- Closes the hand hole in a robot's pedestal, through which fitters lead up and check a laser fibre and hoses.
- The pedestal is a vertical steel tube, 559 mm outside diameter, wall 9.53 mm.
- Datum: tube axis and floor. The hole reaches 21 degrees to each side of its middle line and from 440 to 900 mm above the floor, with 40 mm corner radii.
- Free surface round it: from 250 to 1,000 mm above the floor.
- It carries no load, but gets knocked by feet and trolleys.
- Welding fume, dust and spatter outside; no seal is asked for.
- One fitter takes it off and puts it back, often without gloves.
- 1,000 a year.

With no load and no seal to compress, this is a sheet that lies snugly on the tube. I laser-cut it from 3.04 mm S235 and roll it to an inside radius of 279.5 mm, which is the tube's own outside. The tube backs it all round its rim, and it weighs only about 3 kg, an easy lift for one person.

It spans 26 degrees each way and 416 to 924 mm in height, so it laps the hole by 24 mm all round. That lap gives room for M6 screws along its middle, 12 mm from the edge. The tube's 9.5 mm wall is thick enough to take their threads. There are eight: three down each long side, 190 mm apart, and one at the middle of the top and bottom. The 6.6 mm holes leave play for the rolling tolerance.

Corners are rounded to 16 mm and the cut edges broken by 0.3 mm for the fitter's hands. Black paint keeps off rust.

The part in FreeCAD (millimetres):

```python
"""Pedestal cover."""

import FreeCAD as App
import Part
from FreeCAD import Vector

EDGE_BREAK = 0.3  # on the cut edges that a hand meets, where the piece is too long to be tumbled
CLEARANCE = {6: 6.6}
Y, Z = Vector(0, 1, 0), Vector(0, 0, 1)


def curved(inside, t, half, z0, z1, corner):
    """A patch of a plate that is rolled about z: it reaches `half` degrees to each side of y, and has square edges and round corners."""
    section = Part.Face(Part.makePolygon([
        Vector(inside, 0, z0), Vector(inside + t, 0, z0),
        Vector(inside + t, 0, z1), Vector(inside, 0, z1), Vector(inside, 0, z0)]))
    sector = section.rotated(Vector(), Z, 90 - half).revolve(Vector(), Z, 2 * half)
    return sector.makeFillet(corner, [e for e in sector.Edges if abs(e.Length - t) < 1e-3])


SIDES = (-1, 1)


def break_cut_edges(plate, t):
    """Chamfers the edges between the broad faces of the plate and its cut faces, which are t wide."""
    # the edges that run across the thickness are about t long, all others are much longer
    return plate.makeChamfer(EDGE_BREAK, [e for e in plate.Edges if e.Length > 2 * t])


TUBE_D = 559
HAND_HALF, HAND_Z, HAND_CORNER = 21, (440, 900), 40  # degrees to each side; from, to
HAND_COVER_T, HAND_LAP, HAND_LAP_ANGLE, HAND_COVER_CORNER = 3.04, 24, 5, 16
HAND_COVER = (TUBE_D / 2, HAND_COVER_T, HAND_HALF + HAND_LAP_ANGLE, HAND_Z[0] - HAND_LAP, HAND_Z[1] + HAND_LAP, HAND_COVER_CORNER)
HAND_SCREWS = {s * (HAND_HALF + HAND_LAP_ANGLE / 2): (HAND_Z[0] + HAND_CORNER, sum(HAND_Z) / 2, HAND_Z[1] - HAND_CORNER) for s in SIDES}
HAND_SCREWS[0] = (HAND_Z[0] - HAND_LAP / 2, HAND_Z[1] + HAND_LAP / 2)  # their heights, at each angle from y

cover = break_cut_edges(curved(*HAND_COVER), HAND_COVER_T)

# screw holes stay square
holes = [
    Part.makeCylinder(CLEARANCE[6] / 2, HAND_COVER_T + 2, Vector(0, TUBE_D / 2 - 1, z), Y).rotated(Vector(), Z, angle)
    for angle, heights in HAND_SCREWS.items() for z in heights]

result = cover.cut(holes)
Part.show(result)
```
